Under the flat solar panel of a small vibrating toy, something must hold a 6 mm round motor during assembly, press it down into its cradle afterwards, and keep two 0.5 mm leads in place. With x forward from the panel's middle, the motor lies from x -9 to 1 with its crown 0.35 mm below the panel, its whirling weight begins at x -9.55, and the leads run along the panel at y ±1.5 from x 5 to 11, in a trough 4.4 mm wide. The toy is used dry and in the sun, and 300,000 are built a year by hand.

Double-sided foam tape does all three jobs: it sticks to panel, motor and leads, and it pushes back when squeezed. It is 0.5 mm thick when free, so the 0.35 mm gap over the motor compresses it by 30% and takes up small differences in height.

One strip, 20 x 4 mm, serves motor and leads together, so there is only one piece to place. Set from x -8.5 to 11.5, it covers 9.5 mm of the motor and the whole straight run of the leads, and ends 1 mm short of the whirling weight.

The leads' outer edges lie at y ±1.75, inside the strip's ±2, and the trough keeps 0.2 mm free on each side. The outline is a plain rectangle with 0.5 mm corners, cut on a steel-rule die.

CAD program (build123d, mm):

```python
"""Foam pad. At its free thickness.

Drawn about its own middle, which lies at x 1.5 from the panel's middle; the face at z 0.5 sticks to the panel."""

from build123d import *

PAD_L = 20
PAD_W = 4
PAD_R = 0.5
PAD_T = 0.5

with BuildPart() as pad:
    with BuildSketch():
        RectangleRounded(PAD_L, PAD_W, PAD_R)
    extrude(amount=PAD_T)

result = pad.part
```
